Two batteries stand side by side on the floor of a mobile robot and are slid in from the rear. Something has to stop them at the front.

Measure from the batteries' front face, at the top of the floor sheet, on the robot's middle line. Each battery is 70 mm wide, 101 mm high and weighs 1.75 kg; the pair is 141 mm wide. The floor has two 4.5 mm holes for M4 screws, 8 mm ahead of the face and 45 mm to each side. These screws come from below, and nobody can reach a loose nut above them. A motor lies 22 mm ahead of the face. Once the batteries are in, a padded tongue on the rear door lies on their tops and holds them down.

In a full-speed collision the robot slows at about 35 m/s², so the pair pushes forward with some 120 N. It is dry indoors. One is needed a year.

The job is a low fence with a foot, which a standard angle already is. I saw 120 mm from 15 x 15 x 2 mm 6061 angle and drill two holes; nothing is bent.

The fence can be low only because the door's tongue holds the batteries down. They push at mid-height, some 35 mm above its top edge, and their weight alone wouldn't keep them from tipping in that collision.

At 120 mm long it overlaps each battery by almost 60 mm. The foot points forward and ends 7 mm short of the motor.

The holes are 5.4 mm for M4 clinch nuts, so the screws can be driven from below with nothing to hold above. They lie 8 mm from the face, which leaves the nuts about 2 mm clear of the upright leg.

If the whole 120 N acts at the top edge, the root sees 120 x 13 / (120 x 2² / 6) = 20 MPa, which is little for this alloy.

The model, in FreeCAD:

```python
"""Battery stop."""

import FreeCAD as App
import Part
from FreeCAD import Vector

SIDES = (-1, 1)
CLINCH_HOLE = {3: 4.2, 4: 5.4, 5: 6.4}
SHEET_T = 2
ANGLE, ANGLE_L, ANGLE_NUT = 15, 120, (8, 45)


def both_sides(xs, y):
    return [(x, s * y) for s in SIDES for x in xs]


corner = Vector(0, -ANGLE_L / 2, 0)
stop = Part.makeBox(ANGLE, ANGLE_L, SHEET_T, corner)
stop = stop.fuse(Part.makeBox(SHEET_T, ANGLE_L, ANGLE, corner)).removeSplitter()
for x, y in both_sides(ANGLE_NUT[:1], ANGLE_NUT[1]):
    stop = stop.cut(Part.makeCylinder(CLINCH_HOLE[4] / 2, SHEET_T + 2, Vector(x, y, -1)))

result = stop
Part.show(result)
```
